Inside a belt-driven slide, a profile rail 9 mm wide and 345 mm long needs a straight, stiff support, 100 a year. Measure from one end, the centreline and the channel floor below. The space between the end blocks is 337.5 mm long and 21 mm wide. The rail's underside is at 16 mm; its holes are for M3, every 20 mm from 10.5. The ball block's underside runs at 18 mm. A returning belt, 6 mm wide, passes along the centreline between 9 and 10.4 mm high. The floor's M3 screws come up 7 mm either side, at 20.5, 100.5, 164.5, 194.5, 224.5, 260.5 and 320.5. The end blocks' M3 screws are also 7 mm either side, 4 mm high at the start and 12.5 at the far end. A 2 mm key must pass down those lines at 172 and 187 on one side and 179.5 on the other. Two slides are crossed, and both have this bed. The upper one is held at 179.5 mm and takes a hand's 100 N, 182 mm from there toward the start; a 5 N payload may bend it 0.1 mm. The same hand tips the lower slide's rail sideways with 18.2 N m.

The belt has to pass under the rail, so the bed is a bridge: a 6061 bar 20 mm wide with a tunnel 8 mm wide and 11 mm high, open below so that a belt can be laid in. The two 6 mm legs and the corners over them take the floor's and end blocks' threads. The 5 mm roof takes the rail's M3 threads.

The rail is set straight by a 1 mm shoulder along one side. Its top is at 17 mm, 1 mm under the ball block.

The bed has an M3 thread at all 17 holes of the rail. Threads at every fourth hole, and at all the holes from 110.5 to 210.5, are too few for the lower slide: 18.2 N m over half the rail's width, 4.5 mm, pulls with 4.0 kN, and where the threads are 80 mm apart most of it can fall on one M3 screw, which yields at about 2.3 kN. The lower slide's designer is asked for an M3x8 screw in each of the rail's 17 holes, so that two or more share the pull; between two it is 2.0 kN each. Three 3.4 mm holes beside the rail let the key through.

At the floor's threads 164.5 mm along, where both legs are weakened, 100 N x 167 mm gives about 50 MPa. The 5 N payload bends the bed 0.03 mm. Milling from bar puts seat and shoulder in one setting; black anodising follows.

The model, in CadQuery:

```python
"""Rail bed. x = 0 lies 29.5 mm before the end that the brief measures from; y = 0 is the centreline, z = 0 the channel floor.

The constants count y from a line 18.5 mm beside the centreline, and z from the floor's underside, 2 mm lower.
"""

import cadquery as cq

PITCH = {2: 0.4, 2.5: 0.45, 3: 0.5, 5: 0.8}
MOUTH = {2: 2.4, 3: 3.6}  # chamfer at the start of a thread
TAP_RUN_OUT = 2  # drilled beyond the thread in a blind hole
MODULE_W = 40
AXIS_Y = 18.5
CHANNEL_T = 2
RAIL_X0 = 30
RAIL_W = 9
RAIL_END = 10
RAIL_PITCH = 20
RAIL_HOLES = 17
RAIL_Z = 18
RAIL_HOLE_XS = [RAIL_X0 + RAIL_END + k * RAIL_PITCH for k in range(RAIL_HOLES)]  # a thread at each, for the lower slide's rail, which a hand's push tips sideways
BED_X0, BED_X1, BED_W, BED_SHOULDER, TUNNEL_W, TUNNEL_H = 29.5, 367, 20, 1, 8, 11  # rail bed, with a way for the returning belt that is open below
BED_H, BED_LEG_Y, BED_TAP = RAIL_Z - CHANNEL_T, 7, 7
BED_LEG_YS = (AXIS_Y - BED_LEG_Y, AXIS_Y + BED_LEG_Y)
BED_SCREW_XS = (50, 130, 290, 350)
FORK_TIE_Z = 6
HOUSING_TIE_Z = 14.5
TIE_TAP = 9
RISER_TAPS = [(2.5, -7.5), (2.5, 7.5), (-11.5, 0)]
LOWER_Y = 224
MOUNT_SCREW_XS = (LOWER_Y - 30, LOWER_Y, LOWER_Y + 30)
SADDLE_T = 2.5
SADDLE_SHIFT = 6.25
SADDLE_AT = 209
SQUARING_KEY = 3.4
SHIM_T = 0.5


def tapped(plane, spots, size, depth):
    """The cutters for blind threads under a face, at their major diameter, each with its countersink and tap drill."""
    r, s = size / 2, MOUTH[size] / 2
    drill_r = (size - PITCH[size]) / 2
    drill_depth = depth + TAP_RUN_OUT
    cutter = (
        cq.Workplane("XZ")
        .polyline(
            [
                (0, 0),
                (0, -drill_depth - 0.6 * drill_r),
                (drill_r, -drill_depth),
                (drill_r, -depth - 0.6 * (r - drill_r)),
                (r, -depth),
                (r, r - s),
                (s, 0),
            ]
        )
        .close()
        .revolve(360, (0, 0), (0, 1))
        .val()
    )
    return cq.Workplane(plane).pushPoints(spots).eachpoint(lambda loc: cutter.moved(loc), True)


BED_SCREWS = [(x, y) for x in BED_SCREW_XS for y in BED_LEG_YS]
MOUNT_SCREWS = [(x, y) for x in MOUNT_SCREW_XS for y in BED_LEG_YS]
SADDLE_HALF = (MODULE_W + SHIM_T) / 2 + SADDLE_T
SADDLE_FLOOR_SCREWS = [(y, -x - SADDLE_SHIFT) for x, y in RISER_TAPS]
SQUARING_WAYS = [(SADDLE_AT + x, SADDLE_HALF - SADDLE_T + y) for x, y in SADDLE_FLOOR_SCREWS]

FOOT = cq.Plane(origin=(0, 0, 0), xDir=(1, 0, 0), normal=(0, 0, -1))
FORK_END = cq.Plane(origin=(BED_X0, 0, FORK_TIE_Z - CHANNEL_T), xDir=(0, 1, 0), normal=(-1, 0, 0))
HOUSING_END = cq.Plane(origin=(BED_X1, 0, HOUSING_TIE_Z - CHANNEL_T), xDir=(0, 1, 0), normal=(1, 0, 0))

BED_FOOT_HOLES = tapped(FOOT, [(x, AXIS_Y - y) for x, y in BED_SCREWS + MOUNT_SCREWS], 3, BED_TAP)
TIES = [(y - AXIS_Y, 0) for y in BED_LEG_YS]

bed = (
    cq.Workplane("YZ", origin=(BED_X0, 0, 0))
    .polyline(
        [
            (-BED_W / 2, 0),
            (-TUNNEL_W / 2, 0),
            (-TUNNEL_W / 2, TUNNEL_H),
            (TUNNEL_W / 2, TUNNEL_H),
            (TUNNEL_W / 2, 0),
            (BED_W / 2, 0),
            (BED_W / 2, BED_H + BED_SHOULDER),
            (RAIL_W / 2, BED_H + BED_SHOULDER),
            (RAIL_W / 2, BED_H),  # the rail's seat
            (-BED_W / 2, BED_H),
        ]
    )
    .close()
    .extrude(BED_X1 - BED_X0)
)

# rail threads, open to the tunnel
bed = (
    bed.copyWorkplane(cq.Workplane("XY", origin=(0, 0, BED_H)))
    .pushPoints([(x, 0) for x in RAIL_HOLE_XS])
    .cskHole(3, MOUTH[3], 90, depth=BED_H - TUNNEL_H)
)

# ways for the squaring key
bed = (
    bed.copyWorkplane(cq.Workplane("XY", origin=(0, 0, BED_H + BED_SHOULDER)))
    .pushPoints([(x, y - AXIS_Y) for x, y in SQUARING_WAYS])
    .hole(SQUARING_KEY, BED_H + BED_SHOULDER)
)

# blind threads in the foot and the ends
bed = (
    bed.cut(BED_FOOT_HOLES)
    .cut(tapped(FORK_END, TIES, 3, TIE_TAP))
    .cut(tapped(HOUSING_END, TIES, 3, TIE_TAP))
)

result = bed
```
